- The stiff outer wall of an above-knee prosthesis's socket. It carries the wearer's weight from the thigh to the metal parts below.
- It is made to a limb model, supplied for each wearer. Datum: the point on the model's floor above the leg's adapter, x along the floor's long axis. The reference model is about 118 x 91 mm at the floor, with its middle at (6, -5.5), and 182 x 147 mm at 160 mm up. Its brim runs from 199 to 355 mm up.
- Inside nests a flexible socket, 1.5 mm thick, that touches the skin.
- A flat metal plate, 111 x 84 mm with round ends and 5 mm thick, lies inside on the floor, about its middle. A second plate of the same outline lies under the floor. Five 12 mm bosses on the inner plate, 6 mm long, pass down through the floor: at (0, 0), and at x = -28 and 40 with y = -23.5 and 12.5. Screws at the outer four pull the two plates together.
- Air valve: 24 mm spigot, 75 mm up, 75 degrees round from x. Strap rivet: 4 mm, its 8 mm countersunk head inside, 238.5 mm up at 312 degrees.
- Loads: 1,000 N down on the rear brim; 140 N m at the floor.
- Sweat, rain; 200 a year, each different.

Each shell is a one-off, so the limb model itself should be the tool. I draw hot polypropylene sheet over a copy of it, then trim and drill. A carbon laminate would be thinner and lighter, but costs hours of lay-up each time.

- **Fit.** The copy is built up by the flexible socket's wall and a dummy of the metal plate. The shell then leaves 0.1 mm round the inner socket and a flat floor for the plate.
- **Wall.** 6 mm. I estimate 21 MPa in the floor's corner at 140 N m; this is to be tested, as is how far the sheet thins there.
- **Floor holes.** 12.5 mm, so the bosses pass freely and the plastic isn't squeezed by the screws.
- **Brim.** The edge stops 3 mm inside the flexible socket's, so that only the soft edge meets the skin.
- **Side holes.** 24.5 mm for the valve; 4.2 mm for the rivet, countersunk from inside so that its head doesn't press on the inner socket.

The model, in CadQuery:

```python
"""Socket shell.

The origin is the brief's datum, but z is the line along which the shell leaves the limb model. The floor's normal leans 9.5 degrees from it, toward x; heights are square to the floor.
"""

import math
import cadquery as cq

SIDES = (-1, 1)


def sin(angle):
    return math.sin(math.radians(angle))


def cos(angle):
    return math.cos(math.radians(angle))


def blend(rows, t, closed=False):
    """The row at place t on a smooth curve through the rows."""
    if closed:
        k = math.floor(t)
        a, b, c, d = (rows[(k + i) % len(rows)] for i in (-1, 0, 1, 2))
    else:
        k = min(max(math.floor(t), 0), len(rows) - 2)
        b, c = rows[k], rows[k + 1]
        a = rows[k - 1] if k else [2 * p - q for p, q in zip(b, c)]
        d = rows[k + 2] if k + 2 < len(rows) else [2 * q - p for p, q in zip(b, c)]
    f = t - k
    return [q + f * (r - p + f * (2 * p - 5 * q + 4 * r - s + f * (3 * (q - r) + s - p))) / 2 for p, q, r, s in zip(a, b, c, d)]


def oval(x0, x1, y0, y1, fullness, angle, extra=0):
    radius = (abs(2 * cos(angle) / (x1 - x0)) ** fullness + abs(2 * sin(angle) / (y1 - y0)) ** fullness) ** (-1 / fullness) + extra
    return (x0 + x1) / 2 + radius * cos(angle), (y0 + y1) / 2 + radius * sin(angle)


def hoop(points):
    return cq.Wire.assembleEdges([cq.Edge.makeSpline(points, periodic=True, parameters=list(range(len(points) + 1)))])


def off(surface, s, v, distance):
    """The point that lies a distance outside a surface."""
    step = 1e-3
    normal = (surface(s + step, v) - surface(s - step, v)).cross(surface(s, v + step) - surface(s, v - step))
    return surface(s, v) + normal.normalized() * distance


INNER_T, SHELL_T, NEST_GAP, SHELL_SHORT = 1.5, 6, 0.1, 3  # the brim stands out beyond the shell's edge
SOCKET_WALL = INNER_T + NEST_GAP + SHELL_T
DISTAL_AT = (6, -5.5)
DISTAL_BOSS_D = 12
DISTAL_HOLES = [(DISTAL_AT[0] + x * 34, DISTAL_AT[1] + y * 18) for x in SIDES for y in SIDES]
DISTAL_BOSSES = [*DISTAL_HOLES, (0, 0)]
SOCKET_LEAN = 9.5
LIMB_STEP, LIMB_FULLNESS, LIMB_CORNER, SHELL_CORNER = 40, 2.2, 9, 2.4  # a dummy of the distal plate squares the model's corner for the shell
LIMB = [(-53, 65, -51, 40), (-62, 80, -64, 53), (-72, 89, -69, 66), (-82, 90, -72, 71), (-92, 90, -73, 74), (-102, 87, -74, 77),
        (-111, 83, -75, 79), (-120, 78, -76, 81), (-129, 73, -77, 83), (-138, 68, -78, 85), (-147, 63, -79, 87)]
BRIM = [(0, 20, 336, 28), (20, 19, 350, 28), (40, 18, 355, 28), (60, 18, 348, 30), (80, 19, 332, 38), (100, 18, 298, 52), (115, 19, 258, 54), (130, 22, 231, 44),
        (145, 32, 225, 36), (160, 44, 226, 36), (170, 54, 226, 38), (177, 59, 223, 38), (184, 51, 217, 36), (195, 37, 209, 34), (210, 27, 199, 30), (225, 21, 201, 28),
        (240, 17, 211, 30), (255, 17, 230, 36), (270, 17, 256, 38), (290, 17, 281, 34), (310, 17, 298, 30), (330, 21, 309, 30), (345, 22, 322, 32)]
BRIM_STATIONS = [k / 4 for k in range(4 * len(BRIM))]
WALL_LEVELS = [0.25, 0.55, 0.9, 1.02, 1.06, 1.11, 1.18, 1.26, 1.35, 1.45, 1.55, 1.65, 1.74, 1.82, 1.89, 1.95]
FLARE_LEVELS = [0.02, 0.2, 0.37, 0.52, 0.65, 0.78, 0.9, 1]
SOCKET_FLOOR = cq.Plane(origin=(0, 0, 0), xDir=(cos(SOCKET_LEAN), 0, -sin(SOCKET_LEAN)), normal=(sin(SOCKET_LEAN), 0, cos(SOCKET_LEAN)))
RIVET_AT = (312, 238.5)
RIVET_D = 4
RIVET_SINK_D = 8
VALVE_AT = (75, 75)
VALVE_FLANGE_D = 24


def limb_wall(angle, height, extra=0):
    return SOCKET_FLOOR.toWorldCoords((*oval(*blend(LIMB, height / LIMB_STEP), LIMB_FULLNESS, angle, extra), height))


def limb(s, v):
    """The limb model at station s of the brim; v runs to 1 round the floor's corner, to 2 up the wall, to 3 through the flare."""
    pitch = 360 / len(BRIM)
    angle, flare, top, deep = blend([(row[0] - k * pitch, *row[1:]) for k, row in enumerate(BRIM)], s, closed=True)
    if v < 1:
        return limb_wall(angle + s * pitch, SHELL_CORNER * (1 - cos(90 * v)), SHELL_CORNER * (sin(90 * v) - 1))
    if v < 2:
        return limb_wall(angle + s * pitch, LIMB_CORNER + (top - deep - LIMB_CORNER) * (v - 1) + (SHELL_CORNER - LIMB_CORNER) * (2 - v) ** 4)
    return limb_wall(angle + s * pitch, top - deep * (3 - v), flare * (v - 2) ** 3)


def on_socket(angle, height):
    """A place on the shell's outside, with z outward and x down the wall."""
    at = off(limb_wall, angle, height, SOCKET_WALL)
    out = (at - limb_wall(angle, height)).normalized()
    return cq.Plane(origin=at, xDir=out.cross(out.cross(SOCKET_FLOOR.zDir)), normal=out)


def trim_line(short):
    """The brim's edge, set in by short."""
    edge = [limb(k / 12, 3) for k in range(12 * len(BRIM))]
    return [(p - (edge[(k + 1) % len(edge)] - edge[k - 1]).cross(cq.Vector(0, 0, 1)).normalized() * short).toTuple()[:2] for k, p in enumerate(edge)]


def trimmed_at(s, distance, line):
    """The level at which a skin at that distance from the limb model meets the trim line."""
    low, high = 2, 3.1
    for _ in range(12):
        x, y, _ = off(limb, s, (low + high) / 2, distance).toTuple()
        inside = sum((b > y) != (d > y) and x < a + (c - a) * (y - b) / (d - b) for (a, b), (c, d) in zip(line, line[1:] + line[:1])) % 2
        low, high = ((low + high) / 2, high) if inside else (low, (low + high) / 2)
    return low


def limb_hoops(distance, ends):
    rings = [[limb(s, 0) - SOCKET_FLOOR.zDir * distance for s in BRIM_STATIONS], *([off(limb, s, v, distance) for s in BRIM_STATIONS] for v in WALL_LEVELS),
             *([off(limb, s, 2 + f * (end - 2), distance) for s, end in zip(BRIM_STATIONS, ends)] for f in FLARE_LEVELS)]
    return [hoop(points) for points in rings]


def skin(hoops, ruled=False):
    """The lofted faces alone, without flat ends."""
    return [face for face in cq.Solid.makeLoft(hoops, ruled).Faces() if face.geomType() != "PLANE"]


def bowl(inner, outer):
    floors = [cq.Face.makeFromWires(inner[0]), cq.Face.makeFromWires(outer[0])]
    faces = [*floors, *skin(inner), *skin(outer), *skin([inner[-1], outer[-1]], ruled=True)]
    return cq.Solid.makeSolid(cq.Shell.makeShell(faces)).fix()


SHELL_HOLES = [*((cq.Plane(SOCKET_FLOOR.toWorldCoords(at), SOCKET_FLOOR.xDir, SOCKET_FLOOR.zDir), DISTAL_BOSS_D + 0.5) for at in DISTAL_BOSSES),
               (on_socket(*VALVE_AT), VALVE_FLANGE_D + 0.5)]

trim = trim_line(SHELL_SHORT)
inner, outer = (limb_hoops(d, [trimmed_at(s, d, trim) for s in BRIM_STATIONS]) for d in (INNER_T + NEST_GAP, SOCKET_WALL))
shell = cq.Workplane(obj=bowl(inner, outer))
for place, d in SHELL_HOLES:
    shell = shell.cut(cq.Workplane(place).cylinder(4 * SOCKET_WALL, d / 2))

# the rivet's countersink opens to the inside, from 1 mm clear of the wall
rivet = on_socket(*RIVET_AT)
rivet_mouth = cq.Plane(rivet.origin - rivet.zDir * (SHELL_T + 1), rivet.xDir, rivet.zDir * -1)
sink_r = RIVET_SINK_D / 2 + 1
origin, down = cq.Vector(0, 0, 0), cq.Vector(0, 0, -1)
rivet_hole = cq.Solid.makeCylinder(RIVET_D / 2 + 0.1, 2 * SHELL_T, origin, down).fuse(
    cq.Solid.makeCone(sink_r, 0, sink_r, origin, down),
    cq.Solid.makeCylinder(sink_r, 2 * SHELL_T),
)
shell = shell.cut(cq.Workplane(obj=rivet_hole.moved(rivet_mouth.location)))

result = shell
```
